In a robot's wrist, a round cartridge carries one ball bearing on its outside and one in its bore, both flush with its end face. Neither may creep out.

- Outer bearing: 100 × 125 × 13 mm. Its inner ring, 108 mm across outside, sits on the cartridge and turns with it; the outer ring does not.
- Inner bearing: 15 × 32 × 9 mm. Its outer ring sits in the cartridge. A 20 mm spacer on the fast-turning shaft comes out through the middle.
- Six M5 screws hold the cartridge, on an 83 mm circle, and come through from this end.
- A belt pulley runs 18 mm above the end face.
- Only light axial loads; dry, under a cover.
- 200 a year.

One washer-like disc can hold both bearings, because both end in the same plane. I cut it by laser from 3 mm S235 and zinc plate it.

The two diameters decide whether it works. Outside it is 106 mm: it overlaps the large bearing's inner ring by 3 mm all round and stops 1 mm short of that ring's edge, so it cannot rub on the outer ring, which stands still. The hole is 28 mm: it covers 2 mm of the small bearing's outer ring and leaves 4 mm round the turning spacer.

The six screws that hold the cartridge pass through 5.5 mm holes and clamp the disc too, so it needs no fixings of its own. With their 5 mm heads on 3 mm of plate, everything stays 10 mm below the pulley.

CAD program (FreeCAD, mm):

```python
"""Bearing retainer."""

import math
import FreeCAD as App
import Part
from FreeCAD import Vector

CLEAR = {3: 3.4, 4: 4.5, 5: 5.5, 6: 6.6, 8: 9, 10: 11, 12: 13.5, 16: 17.5, 20: 22}  # ISO 273, medium
BEARINGS = {"6812": (60, 78, 10), "6808": (40, 52, 7), "6706": (30, 37, 4), "6820": (100, 125, 13), "6005": (25, 47, 12), "6002": (15, 32, 9)}
SEAT_CIRCLE, RETAINER_T = 83, 3


def polar(radius, angle):
    return radius * math.cos(math.radians(angle)), radius * math.sin(math.radians(angle))


def ring(circle, count, start=0):
    return [polar(circle / 2, start + 360 * k / count) for k in range(count)]


SEAT_HOLES = ring(SEAT_CIRCLE, 6, 30)

blank = Part.makeCylinder((BEARINGS["6820"][0] + 6) / 2, RETAINER_T)
openings = [Part.makeCylinder(CLEAR[5] / 2, RETAINER_T + 2, Vector(x, y, -1)) for x, y in SEAT_HOLES]
openings.append(Part.makeCylinder(28 / 2, RETAINER_T + 2, Vector(0, 0, -1)))

result = blank.cut(openings)
Part.show(result)
```
